A servo motor's stator core is a ring of twelve teeth, each a stack of 59 thin pieces, 21 mm high in all. Design the piece.

- The closed ring fits a 54 mm frame bore, 0.09 mm tight. Its own bore is 29 mm.
- The ten-pole rotor sends a field averaging 0.7 T over each tooth's pitch, reversing at 500 Hz at top speed.
- The coil lies between 15.8 and 23.2 mm from the axis, on paper 0.25 mm thick; its inside is 4.5 mm wide.
- Each tooth is wound alone, gripped from its outside, and then joined to its neighbours, which must line up.
- An insulator at each end has a 1.1 mm peg, 24.7 mm from the axis.
- One tooth takes a key 2 mm wide whose inner face lies at 26.1 mm. All teeth should be the same.

That makes 42.5 million pieces a year.

At 500 Hz, eddy currents call for thin sheet: M270-35A, 0.35 mm, stamped from strip that comes coated with bonding varnish. Heat then bonds a stack without rivets or welds, which would short the sheets.

The tooth is 4 mm wide, which is what the coil and its two papers leave. It carries 7.6 × 0.7 / 4 = 1.3 T from the magnets, so there is room for the coil's own field. Its tip widens to 5.5 mm, which keeps the coil from sliding inward and leaves a slot mouth of about 2 mm. The wire never has to pass that mouth, because the tooth is wound alone.

Each piece spans 30°. One side has a tongue 0.45 mm high and the other a groove with 0.03 mm of play. Both are open, so the teeth close inward into a ring, and the tight frame shuts the joints.

A notch 2.05 mm wide in the back serves the winder's grip on every tooth and the key on one. A 1.2 mm hole takes the pegs.

The part in CadQuery (millimetres):

```python
"""Lamination."""

import cadquery as cq
from math import cos, radians, sin, sqrt, tan

TEETH = 12
SHEET = 0.35
STATOR_D = 54
STATOR_BORE = 29
SHRINK_FIT = 0.09  # the aluminium frame loses 0.05 of it at 100 C
TOOTH_W, TIP_W, TIP_X, YOKE_X, ROOT_R = 4, 5.5, 15.4, 23.6, 0.25
TONGUE_R, TONGUE, TONGUE_PLAY = 25.7, (1.3, 0.7, 0.45), 0.03  # root, tip, height
KEY_W = 2
KEY_X = 26.1
PEG_X = 24.7
PEG_D = 1.2
BOND = 0.05


def polar(radius, angle):
    return radius * cos(radians(angle)), radius * sin(radians(angle))


def tongue(angle, play):
    root, tip, height = TONGUE[0] / 2 + play, TONGUE[1] / 2 + play, TONGUE[2] + play
    return (
        cq.Workplane("XY")
        .polyline([(TONGUE_R + root, -0.01), (TONGUE_R + tip, height), (TONGUE_R - tip, height), (TONGUE_R - root, -0.01)])
        .close()
        .extrude(SHEET)
        .rotate((0, 0, 0), (0, 0, 1), angle)
    )


half, outer, bore = 180 / TEETH, (STATOR_D + SHRINK_FIT) / 2, STATOR_BORE / 2
yoke_y, tip_x = YOKE_X * tan(radians(half)), sqrt(bore**2 - (TIP_W / 2) ** 2)

lamination = (
    cq.Workplane("XY")
    .moveTo(tip_x, TIP_W / 2)
    .lineTo(TIP_X, TIP_W / 2)
    .lineTo(TIP_X, TOOTH_W / 2)
    .lineTo(YOKE_X, TOOTH_W / 2)
    .lineTo(YOKE_X, yoke_y)
    .lineTo(*polar(outer, half))
    .threePointArc((outer, 0), polar(outer, -half))
    .lineTo(YOKE_X, -yoke_y)
    .lineTo(YOKE_X, -TOOTH_W / 2)
    .lineTo(TIP_X, -TOOTH_W / 2)
    .lineTo(TIP_X, -TIP_W / 2)
    .lineTo(tip_x, -TIP_W / 2)
    .threePointArc((bore, 0), (tip_x, TIP_W / 2))
    .close()
    .extrude(SHEET)
    .edges("|Z")
    .filter(lambda e: abs(e.Center().y) < TIP_W)
    .fillet(ROOT_R)
)

# An open tongue and groove line the teeth up; the frame closes the joints
lamination = lamination.union(tongue(half, 0)).cut(tongue(-half, TONGUE_PLAY))

# The winder grips each tooth by this notch, and one tooth takes the key in it
notch = (
    cq.Workplane("XY")
    .center(KEY_X + KEY_W / 2, 0)
    .rect(KEY_W, KEY_W + BOND)
    .extrude(SHEET)
    .edges("|Z")
    .fillet(0.2)
)
peg = cq.Workplane("XY").center(PEG_X, 0).circle(PEG_D / 2).extrude(SHEET)

result = lamination.cut(notch).cut(peg)
```
